The front bearing of a telescoping robot arm. A hard-anodised aluminium box tube slides through it, carrying the gripper.

- Tube 70 wide × 90 high, corners R8; stroke 390 mm at 40 mm/s.
- A flange 110 × 136 is welded to the tube's front end. A shoe screwed to its rear end runs with a gap of 0.3 mm above and below; fully out, the shoe's back is 165 mm behind the liner's front.
- Sits in a pocket 80 × 100, corners R12, 36.2 mm deep, open to the front; a rubber wiper and plate close the front.
- Worst load with the arm level and fully out: about 2,400 N on the lower or upper face.
- Must run without oil, in dust and rain, from -20 to +60 C.
- Replaceable when worn. 40 a year.

Dry sliding on anodised aluminium points to acetal. It needs no oil, takes up hardly any water and won't score the tube.

I make the liner a closed frame, 36 mm long, that fills its pocket. The flat of the tube's 70 mm side is 54 wide. Over 36 × 54 mm, 2,400 N would be about 1.2 MPa, but a new liner doesn't bear over its whole length. The tube tips in the gaps at liner and shoe, 0.6 mm in 165, which is 0.13 mm over the liner's 36. With acetal at 2,600 MPa, only about 7 mm at the front edge carries the load: about 7 MPa on average and 13 MPa at the edge. Acetal yields at about 65 MPa, so it isn't crushed, but wear begins at that edge; gauge the gap there at each service.

The opening is 70.6 × 90.6, a gap of 0.3 mm all round. Outside it is 79.9 × 99.9, so it pushes in by hand and the wiper plate keeps it there; no glue, so it can be changed. A closed frame can't pass the tube's front flange, though: the tube must first be unscrewed from its shoe and drawn out forward. The walls come out at 4.65 mm.

Heat is the doubtful point. At 60 C the liner grows about 0.35 mm more than its pocket and goes tight, so the running gap needs a hot test. Forty a year are milled from block; a mould would never pay.

The model, in CadQuery:

```python
"""Slide liner."""

import cadquery as cq

SLIDE_Y = 97
SLIDE_Z = 6
TUBE_H = 90
TUBE_W = 70
TUBE_R = 8

SLEEVE_END = 395


def tube_section(grow, r):
    return cq.Sketch().rect(TUBE_W + 2 * grow, TUBE_H + 2 * grow).vertices().fillet(r).reset()


LINER_L, LINER_T = 36, 5

result = (
    cq.Workplane("YZ", origin=(SLEEVE_END - LINER_L - 0.1, SLIDE_Y, SLIDE_Z))
    .placeSketch(tube_section(LINER_T - 0.05, 12))
    .extrude(LINER_L)
    .faces(">X")
    .workplane()
    .placeSketch(tube_section(0.3, TUBE_R))
    .cutThruAll()
)
```
